This upper half of a survey drone's body closes on the lower, the tray, at z = 0, takes in the tray's lip, 2.5 mm high and 1.7 to 2.9 mm in from the outer face but cut away at the arm roots and within 4.3 mm of the axes of their screws, and grips four arm roots; 600 a year. From the centre, x forward, the arms pivot at (132, ±81) and (−131, ±72), heading 59° and 126° off the nose, with 45 N of lift up to 326 mm out; behind each pivot the root is 36 mm round for 23 mm and then 22 mm, with a 26 mm collar at 26.5 to 30 mm and flats 18 mm apart at 48 to 57 mm, level in front but rising 20° forward at the rear, and 3.5 mm screws rise 36 mm behind, 16 mm either side, and for the legs at (±9, ±32) and (±9, ±46). On top, 19 mm up, stand the shell, with 3.5 mm screws at (−80, 0), (0, 0) and (62, ±30), a 22 mm wire duct at (62, 0), and two batteries, their feet 12.5 to 52 mm either side, up to x = 44.

The arms decide the shape. With 45 N at 326 mm, a root levers on the outer wall and on an inner rib 26 mm behind it, so the wall takes 45 × 377 / 26.3 = 645 N. Over 22 x 3 mm that is 10 MPa, which glass-filled nylon carries, so the deck can be one injection moulding with 3 mm walls and 1° of draft.

Half-round saddles seat the roots, the wall stands in front of each collar, and a 3.2 mm rib fits the flats so that a root can't turn. Beyond x = ±65 the joint face is cut back 0.2 mm, so the screws squeeze the roots before the halves meet. The 8 mm bosses are cored for thread-forming screws.

On top, 3 mm rails with lead-ins guide each battery on both sides, and a stop meets its front end. A 6 mm collar round the duct keeps water lying on the deck out of the wiring.

The part in FreeCAD (millimetres):

```python
"""Chassis deck."""

import FreeCAD as App
import Part
from FreeCAD import Vector
from math import cos, radians, sin, sqrt, tan

DRAFT, PIN_DRAFT = 1, 0.6
PILOT = {2.2: 1.8, 2.9: 2.4, 3.5: 2.9}  # holes for thread-forming screws
MOTOR_X = 300
FRONT_Y, FRONT_ANGLE, FRONT_REACH = 360, 59, 326  # reach: hinge pin to motor axis
REAR_Y, REAR_ANGLE, REAR_REACH = 305, 126, 288
REAR_ROLL = 20  # the rear pins lean, so that these arms fold up beside the body and the front ones pass under them
MOTORS = [(MOTOR_X, -FRONT_Y), (MOTOR_X, FRONT_Y), (-MOTOR_X, REAR_Y), (-MOTOR_X, -REAR_Y)]
HEADINGS = [-FRONT_ANGLE, FRONT_ANGLE, REAR_ANGLE, -REAR_ANGLE]
REACHES = [FRONT_REACH, FRONT_REACH, REAR_REACH, REAR_REACH]
ROLLS = [180, 0, 180 - REAR_ROLL, REAR_ROLL]
BARREL_BACK = -23
SPIGOT_D = 22
COLLAR_FROM = -30
KEY_AF = 18
CHASSIS_H, CHASSIS_WALL, CHASSIS_FRONT, BODY_REAR, BODY_Y = 19, 3, 128, -121, 56
STUB_W, STUB_END, KEY_RIB, KEY_RIB_T = 42, -23.2, -51, 3.2
STUB_SCREW, BOSS_D, CLAMP_GAP, CLAMP_FROM, LIP_H = (-36, 16), 8, 0.4, 65, 2.5
SOCKET_SCREWS = [(x, s * y) for s in (-1, 1) for x in (-9, 9) for y in (32, 46)]
SHELL_SCREWS = [(-80, 0), (0, 0), (62, -30), (62, 30)]
DUCT_AT, DUCT_D, DUCT_COLLAR_D, DUCT_COLLAR_H = (62, 0), 22, 25, 6
RAILS, RAIL_H, RAIL_FROM, RAIL_TO, LEAD_IN = [(12.3, 10.6), (52.3, 54.8)], 3, -108, 42, 1.2  # guiding face and back of each rail
PACK_L = 165
PACK_R = 6
PACK_FRONT = BODY_REAR + PACK_L
PAD_Y = 42.5
STOP_T = 2.6
STOP_H = PACK_R + 5
STOP_X = PACK_FRONT + 0.2 + STOP_T / 2


def bosses(spots, root, tip, d):
    """Drafted posts along z, d across at the tip."""
    height = abs(tip - root)
    root_r = d / 2 + height * tan(radians(PIN_DRAFT))
    return [Part.makeCone(root_r, d / 2, height, Vector(x, y, root), Vector(0, 0, tip - root)) for x, y in spots]


def cored(spots, mouth, bottom, d):
    """Drafted holes along z, d across at half their depth."""
    return bosses(spots, mouth, bottom, d - abs(bottom - mouth) * tan(radians(PIN_DRAFT)))


def at(stub, x, y):
    """A point of a stub's own frame, in plan."""
    point = stub.multVec(Vector(x, y, 0))
    return point.x, point.y


def moved(shape, placement):
    """A copy of the shape, carried along by the placement."""
    shape = shape.copy()
    shape.Placement = placement * shape.Placement
    return shape


STUBS = [
    App.Placement(Vector(x, y, 0), App.Rotation(Vector(0, 0, 1), heading))
    * App.Placement(Vector(-reach, 0, 0), App.Rotation())
    for (x, y), heading, reach in zip(MOTORS, HEADINGS, REACHES)
]
STUB_SCREWS = [at(stub, STUB_SCREW[0], s * STUB_SCREW[1]) for stub in STUBS for s in (-1, 1)]


def chassis_plan(inset=0, z=0):
    """Outline of the body and its four stubs, counterclockwise."""
    end, side, r = STUB_END - inset, STUB_W / 2 - inset, 5 - inset
    m = r * (1 - sqrt(0.5))
    corners = []  # one point if sharp, three if round
    for stub, heading in zip(STUBS, HEADINGS):
        roots = []  # where the sides of the stub meet the body
        for y in (-side, side):
            corner_x, corner_y = at(stub, end, y)
            body_x = (CHASSIS_FRONT if corner_x > 0 else -BODY_REAR) - inset
            run = max(
                (abs(corner_x) - body_x) / abs(cos(radians(heading))),
                (abs(corner_y) - BODY_Y + inset) / abs(sin(radians(heading))),
            )
            roots.append(at(stub, end - run, y))
        corners += [
            [roots[0]],
            [at(stub, end - r, -side), at(stub, end - m, m - side), at(stub, end, r - side)],
            [at(stub, end, side - r), at(stub, end - m, side - m), at(stub, end - r, side)],
            [roots[1]],
        ]
    corners = [[Vector(x, y, z) for x, y in corner] for corner in corners]
    edges = []
    for corner, following in zip(corners, corners[1:] + corners[:1]):
        if len(corner) == 3:
            edges.append(Part.Arc(*corner).toShape())
        edges.append(Part.LineSegment(corner[-1], following[0]).toShape())
    return Part.Wire(edges)


def chassis_form(inset=0):
    """The upper half of the chassis as a solid, or the room in it."""
    height = CHASSIS_H - inset
    foot = chassis_plan(inset)
    top = chassis_plan(inset + height * tan(radians(DRAFT)), height)
    form = Part.makeLoft([foot, top], True, True)
    roof = max(form.Faces, key=lambda face: face.CenterOfMass.z)
    return form.makeFillet(1 if inset else 3, roof.Edges)


def chassis_half():
    # Saddles and bosses clamp the hinge roots, and a rib keys the two flats of each
    roof = CHASSIS_H - CHASSIS_WALL
    half = chassis_form().cut(chassis_form(CHASSIS_WALL))
    # rebate for the tray's lip
    half = half.cut(Part.Face(chassis_plan(CHASSIS_WALL / 2)).extrude(Vector(0, 0, LIP_H + 0.3)))

    flare = 2 * (roof + 1) * tan(radians(PIN_DRAFT))
    sections = []
    for z, growth in ((0, 0), (roof + 1, flare)):
        x, y = (KEY_RIB_T + growth) / 2, (STUB_W - 12 + growth) / 2
        corners = [(-x, -y), (x, -y), (x, y), (-x, y), (-x, -y)]
        sections.append(Part.makePolygon([Vector(KEY_RIB + cx, cy, z) for cx, cy in corners]))
    rib = Part.makeLoft(sections, True, True)
    post = bosses([(0, 0)], roof, 0, BOSS_D)[0]
    for stub in STUBS:
        half = half.fuse(moved(rib, stub))
        for s in (-1, 1):
            # turned so that the seam of the post is buried in the wall
            spot = App.Placement(
                Vector(STUB_SCREW[0], s * STUB_SCREW[1], 0), App.Rotation(Vector(0, 0, 1), -90 * s)
            )
            half = half.fuse(moved(post, stub * spot))
    half = half.fuse(bosses(SOCKET_SCREWS, roof, 0, BOSS_D))

    back = Vector(-1, 0, 0)
    bore = Part.makeCylinder(SPIGOT_D / 2, BARREL_BACK - COLLAR_FROM, Vector(BARREL_BACK, 0, 0), back)
    barrel = Part.makeCylinder(SPIGOT_D / 2, 2 * KEY_RIB_T, Vector(KEY_RIB + KEY_RIB_T, 0, 0), back)
    for stub, roll in zip(STUBS, ROLLS):
        flats = Part.makeBox(
            2 * KEY_RIB_T, 2 * SPIGOT_D, KEY_AF, Vector(KEY_RIB - KEY_RIB_T, -SPIGOT_D, -KEY_AF / 2)
        )
        flats.rotate(Vector(0, 0, 0), Vector(1, 0, 0), roll)
        key = barrel.common(flats)
        half = half.cut(moved(bore, stub)).cut(moved(key, stub))

    # the ends stand apart, so that their screws squeeze the roots
    gaps = [
        Part.makeBox(MOTOR_X - CLAMP_FROM, MOTOR_X, CLAMP_GAP, Vector(x, -MOTOR_X / 2, -CLAMP_GAP / 2))
        for x in (-MOTOR_X, CLAMP_FROM)
    ]
    return half.cut(gaps)


def rails(base):
    """Lips that guide each battery on both sides, and a stop that it meets before its plug bottoms"""
    lips = []
    for side in (-1, 1):
        for face, back in RAILS:
            tip = face + (LEAD_IN if back > face else -LEAD_IN)
            corners = [(RAIL_FROM, back), (RAIL_TO, back), (RAIL_TO, face), (RAIL_FROM + 8, face), (RAIL_FROM, tip)]
            outline = Part.makePolygon([Vector(x, side * y, base - 2) for x, y in corners + corners[:1]])
            lips.append(Part.Face(outline).extrude(Vector(0, 0, RAIL_H + 2)))
    x, y, slope = STOP_T / 2, 14 / 2, STOP_H * tan(radians(PIN_DRAFT))
    stop = Part.makeWedge(-x, 0, -y, slope - y, slope - x, x, STOP_H, y, y - slope, x - slope)
    stop.rotate(Vector(0, 0, 0), Vector(1, 0, 0), 90)
    stops = [stop.translated(Vector(STOP_X, pad_y, base)) for pad_y in (-PAD_Y, PAD_Y)]
    return lips + stops


def make_chassis_deck():
    roof = CHASSIS_H - CHASSIS_WALL
    deck = chassis_half()
    deck = deck.cut(cored(STUB_SCREWS + SOCKET_SCREWS, 0, roof - 1, PILOT[3.5]))
    deck = deck.fuse(bosses(SHELL_SCREWS, roof, roof - 9, BOSS_D))
    deck = deck.cut(cored(SHELL_SCREWS, roof - 9, CHASSIS_H, PILOT[3.5]))
    # keeps water on the deck out of the duct
    deck = deck.fuse(bosses([DUCT_AT], CHASSIS_H, CHASSIS_H + DUCT_COLLAR_H, DUCT_COLLAR_D))
    deck = deck.cut(cored([DUCT_AT], roof, CHASSIS_H + DUCT_COLLAR_H, DUCT_D))
    return deck.fuse(rails(CHASSIS_H)).removeSplitter()


result = make_chassis_deck()
Part.show(result)
```
